Three pivots under a mobile robot let its wheels follow the floor. Each needs a hub that holds two plain bushes.

- Pin: 25 mm, fixed in two lugs whose inner faces are 70.6 mm apart.
- Bushes: sintered bronze, 30 outside, 20 long, with a flange 2 thick and 38 across, one pressed in from each end.
- The hub is joined for good to a swinging steel plate, 12.7 or 19.05 mm thick depending on the pivot.
- Worst radial load 10.5 kN, when a wheel beam rests on its stop; it acts up to 20 mm off the hub's middle, along the pin. The swing is 1.4° at most, slow and frequent.
- Indoor, dusty, no regular greasing.
- 900 a year.

A plain tube does this, turned from S355 bar so that it welds readily to the swinging plate.

Length: the lugs leave 70.6 mm. Two flanges take 4, and 0.3 mm of play at each end takes 0.6, which leaves 66. That sets the bushes' middles 46 mm apart, which keeps the pivot square when a wheel loads it off-centre.

Diameter: the bushes need a 30 mm bore. An outside of 44 leaves a 7 mm wall, thick enough to take a weld bead. Welding still pulls the bore out of round, so it is bored to size afterwards. A tube turned straight to 30 mm would leave nothing to bore, so the program draws it as it goes to be welded, with a 29 mm bore: the last 0.5 mm a side comes out after welding.

With the load 20 mm off the middle, the nearer bush takes 10,500 x (23 + 20) / 46 = 9,800 N, and sees 9,800 / (25 x 20) = 19.6 MPa. That is just under the 20 MPa that cautious makers allow sintered bronze at rest, and a beam on its stop is at rest: it holds, with little to spare. The bore's chamfers are turned to 1 mm, of which boring leaves 0.5 mm to lead the bushes in, and 1 mm on the outside helps the hub into its plate.

The part in CadQuery (millimetres):

```python
"""Rocker boss."""

import cadquery as cq

BOSS_L = 66
BOSS_D = 44
BUSH_D = 30
STOCK = 0.5  # a side, bored out to BUSH_D after welding

bore, outside = BUSH_D / 2 - STOCK, BOSS_D / 2
lead = STOCK + 0.5  # boring leaves 0.5 of this chamfer

boss = (
    cq.Workplane("XY")
    .circle(outside)
    .circle(bore)
    .extrude(BOSS_L)
    .faces("<Z or >Z")
    .edges(cq.selectors.RadiusNthSelector(1))
    .chamfer(1)
    .faces("<Z or >Z")
    .edges(cq.selectors.RadiusNthSelector(0))
    .chamfer(lead)
)

result = boss
```
